Needed 150 times a year, this cross-piece ties together the two side walls of a prosthetic knee's shank, 64 mm apart, and roofs over the ball screw drive below against rain. A foam strip, 38 mm wide and 1.5 mm thick, is stuck on the middle of each end and closes the gap of about 1 mm to the battery cradle in front and the calf housing behind. From the screw's axis, it must steady the screw's top end in a 13 × 5 mm bearing without axial load, locate two 4.93 mm guide shafts 22 mm before and behind, whose ends rise 5 mm into it, and let two 8 mm push rods slide through, 22.6 mm to either side, each with a 14 × 3.5 mm wiper whose lip stands 0.7 mm above its case. The crosshead above comes down to 74.3 mm below the knee axis and the spring cage below rises to 84.4 mm, so it has to live between them.

The moving parts leave 10.1 mm of height. I use 8 mm, which keeps roughly a millimetre free on each side, and mill it from 7075, anodised against sweat and rain. Over the wipers' lips only about 0.5 mm is left under the crosshead.

The top has to shed water, so only the push rods break through it. Their holes are 8.6 mm, clear of the rods, with the wipers seated from above. The bearing seat and both guide holes are blind and bored from below. The bearing seat is 6 mm deep for a 5 mm bearing, so the screw can grow without pushing on the roof.

The plate is 55.5 mm long, about 3 mm past each guide shaft. Four blind pockets underneath, 15 mm across and 6 deep, take out about 12 g and leave a closed 2 mm roof.

Each side face has two seats for 4 mm dowels to place it between the walls and two M4 threads to hold it.

The model, in FreeCAD:

```python
"""Upper base. Closed on top, with a wiper round each push rod: rain runs off its front corners, clear of screw and guides.

Its origin is on the screw's axis, on the top face, 75.5 below the knee axis; x points forward. UPPER_TOP and DECK_TOP are heights from the knee axis.
"""

import FreeCAD as App
import Part
from FreeCAD import Vector

PRESS = 0.03
LEAD_IN = 0.3
PITCH = {3: 0.5, 4: 0.7, 5: 0.8, 6: 1, 8: 1.25}
WALL_IN = 32
UPPER_TOP, UPPER_T, UPPER_L, UPPER_SCREWS, UPPER_DOWELS = -75.5, 8, 55.5, (-20, 20), (-11, 11)
UPPER_POCKETS, UPPER_POCKET_D, UPPER_POCKET_DEPTH = (30, 26), 15, 6
DECK_TOP = -180
DECK_T = 5
DOWEL_D = 4
GUIDE_X = 22
GUIDE_D = 5
GUIDE_L = 106.5
PUSH_Y = 22.6
PUSH_WAY_D = 8.6
WIPER_D, WIPER_T = 14, 3.5
TOP_BEARING_D, TOP_BEARING_W = 13, 5  # 686
DECK_UNDER = DECK_TOP - DECK_T
GUIDES, PUSH_RODS = [(-GUIDE_X, 0), (GUIDE_X, 0)], [(0, -PUSH_Y), (0, PUSH_Y)]
UP, DOWN = Vector(0, 0, 1), Vector(0, 0, -1)
SIDES = (-1, 1)


def corners(length, width):
    return [(i * length / 2, j * width / 2) for i in SIDES for j in SIDES]


def facing(point, way):
    """A place at the point whose z axis looks that way."""
    return App.Placement(Vector(*point), App.Rotation(UP, Vector(*way)))


def on_side(side, y, points):
    """Places on a face that looks sideways, from (x, z) points."""
    return [facing((x, side * y, z), (0, side, 0)) for x, z in points]


def tapped(size, depth):
    """A blind thread below z = 0, with its core hole two pitches deeper."""
    thread = Part.makeCylinder(size / 2, depth, Vector(0, 0, 0), DOWN)
    core = Part.makeCylinder((size - PITCH[size]) / 2, depth + 2 * PITCH[size], Vector(0, 0, 0), DOWN)
    return thread.fuse(core).removeSplitter()


def seat(diameter, depth):
    """A reamed or bored seat with its lead-in below z = 0."""
    bore = Part.makeCylinder(diameter / 2, depth, Vector(0, 0, 0), DOWN)
    lead_in = Part.makeCone(diameter / 2 + LEAD_IN, diameter / 2, LEAD_IN, Vector(0, 0, 0), DOWN)
    return bore.fuse(lead_in).removeSplitter()


def cut(shape, tool, places):
    for place in places:
        shape = shape.cut(tool.transformed(place.toMatrix()))
    return shape


base = Part.makeBox(UPPER_L, 2 * WALL_IN, UPPER_T, Vector(-UPPER_L / 2, -WALL_IN, -UPPER_T))
base = base.makeFillet(2, [e for e in base.Edges if abs(e.Vertexes[0].Z - e.Vertexes[1].Z) > 1])
for x, y in corners(*UPPER_POCKETS):
    base = base.cut(Part.makeCylinder(UPPER_POCKET_D / 2, UPPER_POCKET_DEPTH, Vector(x, y, -UPPER_T)))
for x, y in PUSH_RODS:
    base = base.cut(Part.makeCylinder(PUSH_WAY_D / 2, UPPER_T + 2, Vector(x, y, -UPPER_T - 1)))
base = cut(base, seat(WIPER_D, WIPER_T), [facing((x, y, 0), (0, 0, 1)) for x, y in PUSH_RODS])
base = cut(base, seat(TOP_BEARING_D, TOP_BEARING_W + 1), [facing((0, 0, -UPPER_T), (0, 0, -1))])
base = cut(base, seat(GUIDE_D, DECK_UNDER + GUIDE_L - UPPER_TOP + UPPER_T + 0.5), [facing((x, y, -UPPER_T), (0, 0, -1)) for x, y in GUIDES])
for side in SIDES:
    base = cut(base, tapped(4, 9.2), on_side(side, WALL_IN, [(x, -UPPER_T / 2) for x in UPPER_SCREWS]))
    base = cut(base, seat(DOWEL_D - PRESS, 7), on_side(side, WALL_IN, [(x, -UPPER_T / 2) for x in UPPER_DOWELS]))

result = base.removeSplitter()
Part.show(result)
```
